- When a fitter frees the gear tray of a ceiling-hung light, two of these catch it and let it hang while it is wired.
- Datum: centre of a boss's lower face; Z up, Y toward the middle of the light, in mm.
- Boss: 6 across, for a 3 mm screw with a 7.5 mm head.
- Tray, shut: 0.6 sheet, upper face at Z -31.4. Slot centred at Y 32: 12.5 long in Y and 2.4 wide, with a 5.8 square opening in its middle.
- The tray must drop at least 80; its supply cord goes taut at about 120.
- Load: the tray with its tubes weighs 14 N, and one strap may have to catch all of it.
- Shut, its slack must lie above the tray, within Y 100, 10 to each side (at one end the supply cord lies just beyond) and Z 9.
- It must come off the tray without tools.
- Warm, damp air. 100,000 a year.

It has to fold, twist and take a jerk, so it is tough polyamide 6, moulded on its side in its folded shape, with a side core for the eye's hole. It then lies back in place by itself when the tray goes up.

The band is 5 x 0.9 mm. The tray's 14 N on 4.5 mm² is 3 MPa. If the tray falls the whole 105 mm onto one strap, the band must take up 14 x 105 = 1470 N mm. Damp polyamide 6 yields near 40 MPa, here at 180 N, so with a modulus of about 1000 MPa the band stretches by some 12 mm, or 8 %, and stays about 6 mm longer. It holds, since damp polyamide 6 stretches by over 50 % before it breaks, but a stretched strap must be replaced, or after more falls the cord will take the load. The eye, 9 mm across with a 3.4 mm hole, leaves slightly more section than the band.

From the eye the band runs 65 mm, turns back on an 11.5 mm radius and drops to the slot, about 140 mm in all. Pulled straight over the 32 mm offset, that lets the tray down some 105 mm, before the cord goes taut.

The lower end is a tee 11 mm wide and 1.6 mm thick. It passes the slot edgewise and holds after a quarter twist, for which the 5 mm neck has room in the square opening. A second bar above the sheet keeps it from slipping further through.

The part in build123d (millimetres):

```python
"""Tray strap. Folded as it lies in the shut light; its origin is under the middle of the eye, 0.9 below the boss's face, and its Y points away from the middle of the light, against the brief's. Its tee goes through the tray's slot with a quarter twist."""

from build123d import *

DRAFT = 1
STRAP_Y, STRAP_BOSS_Z = 432, 37
TUBE_Z = -18
HOLDER_DROP = 23
TRAY_T = 0.6
TRAY_Z = TUBE_Z + HOLDER_DROP
FIXER_PLAY = 0.3
STRAP_W, STRAP_T, EYE_D, EYE_HOLE, STRAP_RUN, STRAP_R = 5, 0.9, 9, 3.4, 65, 11.5
ANCHOR_Y = STRAP_Y - 32
TEE_W, TEE_T, TEE_H = 11, 1.6, 4
EYE_Z = STRAP_BOSS_Z - STRAP_T
UP = (Align.CENTER, Align.CENTER, Align.MIN)

y, tray, mid = ANCHOR_Y - STRAP_Y, TRAY_Z - EYE_Z, STRAP_T / 2
low = mid - 2 * STRAP_R
with BuildPart() as strap:
    with BuildSketch(Plane.YZ):
        with BuildLine():
            Line((0, mid), (-STRAP_RUN, mid))
            ThreePointArc((-STRAP_RUN, mid), (-STRAP_RUN - STRAP_R, mid - STRAP_R), (-STRAP_RUN, low))
            FilletPolyline((-STRAP_RUN, low), (y, low), (y, tray - TEE_H / 2), radius=4)
        trace(line_width=STRAP_T)
    extrude(amount=STRAP_W / 2, both=True)
    with BuildSketch(Plane.YZ):
        for z, height in ((tray - FIXER_PLAY - TEE_H / 2, TEE_H), (tray + TRAY_T + FIXER_PLAY + TEE_T / 2, TEE_T)):
            with Locations((y, z)):
                RectangleRounded(TEE_T, height, 0.5)
    extrude(amount=TEE_W / 2, both=True, taper=DRAFT)
    Cylinder(EYE_D / 2, STRAP_T, align=UP)
    Cylinder(EYE_HOLE / 2, STRAP_T, align=UP, mode=Mode.SUBTRACT)

result = strap.part
```
